Rotor shaft of a direct-drive propeller motor. Heights count from the top face of the rotor's bell, downward negative.

- Bell: 8.00 mm bore from 0 to −6.4 mm. It must not slip upward off the shaft.
- Propeller hub: sits on the bell, 4 mm thick, and needs centring in its 11.00 mm bore.
- Bearings: two of 8 x 16 x 5 mm, at −7 to −12 and −27 to −32 mm. Their inner rings must slide, since a spring preloads them.
- A 0.5 mm shim lies under the lower bearing, then a standard 0.8 mm circlip.
- Nothing may reach below −35 mm.
- 100 N upward thrust, 6,000 rpm. Drive torque passes from bell to propeller directly.
- Damp, with chemical mist. 1,200 a year.

The shaft carries thrust and keeps things in line, but no drive torque, so 303 stainless needs no hardening. It turns cleanly and stands the damp.

One bar gives three working diameters in a single chucking. The bearing length is 7.99 mm, so the inner rings slide and the spring can preload them. The top 6.3 mm is 8.03 mm and presses into the bell. Above it a head, 10.96 mm across and 3 mm high, does two jobs: it stops the bell from lifting off, and it centres the propeller hub.

Thrust leaves through the circlip in a 7.6 mm groove, 0.9 mm wide, whose upper edge meets the shim at −32.5 mm. The shoulder has 4.8 mm² of area, so 100 N gives 21 MPa. Below the groove 1.1 mm of shaft remains, and the end at −34.5 mm clears the limit by 0.5 mm.

CAD program (CadQuery, mm):

```python
"""Shaft. Its head keeps the bell against the thrust and centres the propeller. The bell's top face, from which the brief counts, is at z = 42."""

import cadquery as cq

POST_TOP = 35
BEARING = (8, 16, 5)
BEARING_Z = (10, POST_TOP - BEARING[2])
MOTOR_TOP = 42
BELL_RELIEF = 0.6
SHAFT_END, SHAFT_PRESS, PILOT_D, PILOT_H, PILOT_PLAY = 7.5, 8.03, 11, 3, 0.04
SHAFT_SEAT = 7.99  # g5: the inner rings slide, so the spring preloads them and no press force goes through the balls
CLIP_GROOVE = 7.6
CLIP_SLOT = 0.9
SHIM_T = 0.5


def turned(*points):
    """A round piece about z from its half section, as (diameter, z)."""
    return (
        cq.Workplane("XZ")
        .polyline([(d / 2, z) for d, z in points])
        .close()
        .revolve(360, (0, 0), (0, 1))
    )


CLIP_Z = BEARING_Z[0] - SHIM_T

d, groove, boss, top = SHAFT_SEAT, CLIP_Z, POST_TOP + BELL_RELIEF, MOTOR_TOP + PILOT_H

result = turned(
    (0, SHAFT_END),
    (d - 0.6, SHAFT_END),
    (d, SHAFT_END + 0.3),
    (d, groove - CLIP_SLOT),
    (CLIP_GROOVE, groove - CLIP_SLOT),
    (CLIP_GROOVE, groove),
    (d, groove),
    (d, boss),
    (SHAFT_PRESS, boss + 0.1),
    (SHAFT_PRESS, MOTOR_TOP),
    (PILOT_D - PILOT_PLAY, MOTOR_TOP),
    (PILOT_D - PILOT_PLAY, top - 0.5),
    (PILOT_D - 1, top),
    (0, top),
)
```
